One end of a hand grater's drum needs a bearing surface, an end stop and a free way out for the shreds. This piece provides all three.

Distances are along the drum axis from the drum's middle:
- The drum shell ends at 20.5 mm. It is 39.2 mm outside and 38.4 mm inside, and is butt welded to this piece.
- A fixed wire hook, from 21.25 to 25.75 mm, and a thin hopper wall, from 24.2 to 25 mm, surround the bearing surface. Both have a 20.3 mm radius, with 0.3 mm play wanted.
- Float toward the hook: 0.4 mm.
- Bearing load: up to about 85 N from food, drag and crank, turned by hand, dry.
- Washed in a dishwasher; touches food.

Annual quantity: 200,000.

A dry bearing wants a round surface without a seam. So the ring is drawn from a 0.8 mm disc of 304 as a flanged cup, whose bottom is cut out to leave a collar. The disc is about 68 mm across, 1.7 times the collar, which 304 stands in one draw. Flanging the collar from a hole would stretch the hole from about 25 to 39 mm, by 56%, thin its edge to about 0.64 mm and perhaps split it. The collar is 40 mm outside, which gives the 0.3 mm play, and 38.4 mm inside, flush with the shell's bore, so that shreds meet no step.

The collar is 8.15 mm long from the ring's outer face. Its end is trimmed square to butt on the shell at 20.5 mm.

Outside the hook the sheet turns out into a flange 49 mm across, and its rim is turned back 2.5 mm toward the hook. The rim's edge stands at 26.15 mm, 0.4 mm from the wire, and is the end stop. The rim also stiffens the thin flange and leaves a smooth outer face. The bends have a 1.2 mm radius on the hollow side, struck after the draw, which needs a wider one.

The model, in FreeCAD:

```python
"""Outlet ring. Its outer face lies at Z = 0, 28.65 mm from the drum's middle, and its collar points along +Z to the shell."""

import math

import FreeCAD as App
import Part
from FreeCAD import Vector

DRUM_R = 20
SHELL_L = 41
END_PLAY = 0.4
FLANGE_R, DRAW_R, RING_T, RING_RIM = 24.5, 1.2, 0.8, 2.5
WIRE_D = 4.5
HOOK_Y = 23.5
RIM_Y = HOOK_Y + WIRE_D / 2 + END_PLAY
RING_L = RIM_Y + RING_RIM - SHELL_L / 2

OUTER_R = DRAW_R + RING_T


def line(x1, z1, x2, z2):
    return Part.LineSegment(Vector(x1, 0, z1), Vector(x2, 0, z2)).toShape()


def bend(x, r, side):
    """Quarter arc about (x, OUTER_R), from its lowest point up to the side given by -1 or 1."""
    d = r * math.sqrt(0.5)
    return Part.Arc(
        Vector(x, 0, OUTER_R - r),
        Vector(x + side * d, 0, OUTER_R - d),
        Vector(x + side * r, 0, OUTER_R),
    ).toShape()


collar_x = DRUM_R + DRAW_R
rim_x = FLANGE_R - OUTER_R

profile = Part.Wire([
    line(DRUM_R - RING_T, RING_L, DRUM_R - RING_T, OUTER_R),
    bend(collar_x, OUTER_R, -1),
    line(collar_x, 0, rim_x, 0),
    bend(rim_x, OUTER_R, 1),
    line(FLANGE_R, OUTER_R, FLANGE_R, RING_RIM),
    line(FLANGE_R, RING_RIM, FLANGE_R - RING_T, RING_RIM),
    line(FLANGE_R - RING_T, RING_RIM, FLANGE_R - RING_T, OUTER_R),
    bend(rim_x, DRAW_R, 1),
    line(rim_x, RING_T, collar_x, RING_T),
    bend(collar_x, DRAW_R, -1),
    line(DRUM_R, OUTER_R, DRUM_R, RING_L),
    line(DRUM_R, RING_L, DRUM_R - RING_T, RING_L),
])

result = Part.Face(profile).revolve(Vector(0, 0, 0), Vector(0, 0, 1), 360)
Part.show(result)
```
